When a breaker trips, this latch lets go of the spring-loaded cradle. Origin: the latch's 3 mm pivot pin; x toward the line end, y toward the front.

The cradle is 2 mm thick and lies in the middle plane. Its end pushes toward +y at x = 3.3, y = 4.7, with 97 N while switched on and about 280 N in a short circuit (estimates). This push must tip the latch by itself, even with dry faces, as soon as a hardened trip plate gives way. The plate's front face is at x = -12.4 and its top edge at y = 4.7; it swings away toward -x. A small spring, 4 mm outside, pushes toward +y at x = -7.2 with 2 N and returns the latch after a reset.

The pin runs between frame walls 25.5 mm apart. The faces are greased once and must not wear in 20 years. One per breaker, 50,000 a year.

The latch is a lever that wants to tip and is held only by its tail. The cradle pushes 3.3 mm beside the pin, so friction could lock the latch only at 3.3 / (4.7 + 1.5) = 0.53. The web reaches 1.1 mm beyond the cradle's end, for a sure hold. The tail lies 0.7 mm on the trip plate. With its long lever it presses there with only 97 N x 3.3 / 12.75 = 25 N, so little force is needed to trip.

It is a channel of 1.5 mm DC01 sheet, made in a progressive die. At 25.1 mm outside it fills the frame with 0.2 mm a side and needs no spacers. The tail is 17.1 mm wide and stays clear of the bends, so it lies flat.

In a short circuit the web is bent with 280 N x 23.6 mm / 4 / (14.5 x 1.5² / 6 mm³) = 300 MPa, averaged over its width. Soft sheet could yield. Case hardening gives it a skin that carries this and resists wear at both latching edges.

The part in OpenSCAD (millimetres):

```openscad
// Latch.

$fn = 96;

SHEET = 1.5;
PIN_PLAY = 0.1;
LATCH_PIN = [67, 38.8];
TRIP_PIVOT = [54.5, 35.5];
LATCH_Y = 43.5;
LATCH_HALF = 11.05;
LATCH_PIN_D = 3;
LATCH_OFFSET = 3.3;
OVERLAP = 1.1;
BITE = 0.7;

eps = 0.01;

back = TRIP_PIVOT[0] + 0.1 - BITE - LATCH_PIN[0];
front = LATCH_OFFSET + OVERLAP;
top = LATCH_Y - LATCH_PIN[1];

function unit(v) = v / norm(v);

// Points of the arc that rounds corner p, between its neighbours a and b.
function arc(a, p, b, r, steps = 24) =
    let (
        u = unit(a - p),
        v = unit(b - p),
        half = acos(u * v) / 2,
        centre = p + unit(u + v) * r / sin(half),
        start = atan2(u[0], -u[1]),
        sweep = 180 - 2 * half
    )
    [for (i = [0:steps])
        let (t = start + sweep * i / steps)
        centre + r * [cos(t), sin(t)]];

// Convex polygon with round corners, counterclockwise; the third number is each corner's radius.
module outline(corners) {
    n = len(corners);
    xy = [for (c = corners) [c[0], c[1]]];
    polygon([
        for (i = [0:n - 1])
            let (r = corners[i][2])
            each (r > 0 ? arc(xy[(i + n - 1) % n], xy[i], xy[(i + 1) % n], r) : [xy[i]])
    ]);
}

module rounded_square(size, r) {
    offset(r = r) square([size[0] - 2 * r, size[1] - 2 * r], center = true);
}

// The web of a sheet channel with its two bends, along x; the flanks lie half from the middle.
module web(length, half, r) {
    rotate([90, 0, 90])
        linear_extrude(length)
            intersection() {
                translate([-10, 0])
                    difference() {
                        rounded_square([20, 2 * (half + SHEET)], r + SHEET);
                        rounded_square([20 - 2 * SHEET, 2 * half], r);
                    }
                translate([-(r + SHEET) - eps, -(half + SHEET) - 1])
                    square([r + SHEET + 1, 2 * (half + SHEET) + 2]);
            }
}

module flank() {
    translate([0, 0, LATCH_HALF])
        linear_extrude(SHEET)
            difference() {
                outline([
                    [back + 3, top - 1, 0],
                    [back + 3, top - 2.2, 0.8],
                    [-2.5, -3.5, 3],
                    [front, -3.5, 3],
                    [front, top - 1, 0]
                ]);
                circle(d = LATCH_PIN_D + PIN_PLAY);
            }
}

union() {
    flank();
    mirror([0, 0, 1]) flank();

    translate([back + 3, top + SHEET, 0])
        web(front - back - 3, LATCH_HALF, 1);

    // the tail that rests on the trip plate
    translate([back, top, -(LATCH_HALF - 2.5)])
        cube([3 + eps, SHEET, 2 * LATCH_HALF - 5]);
}
```
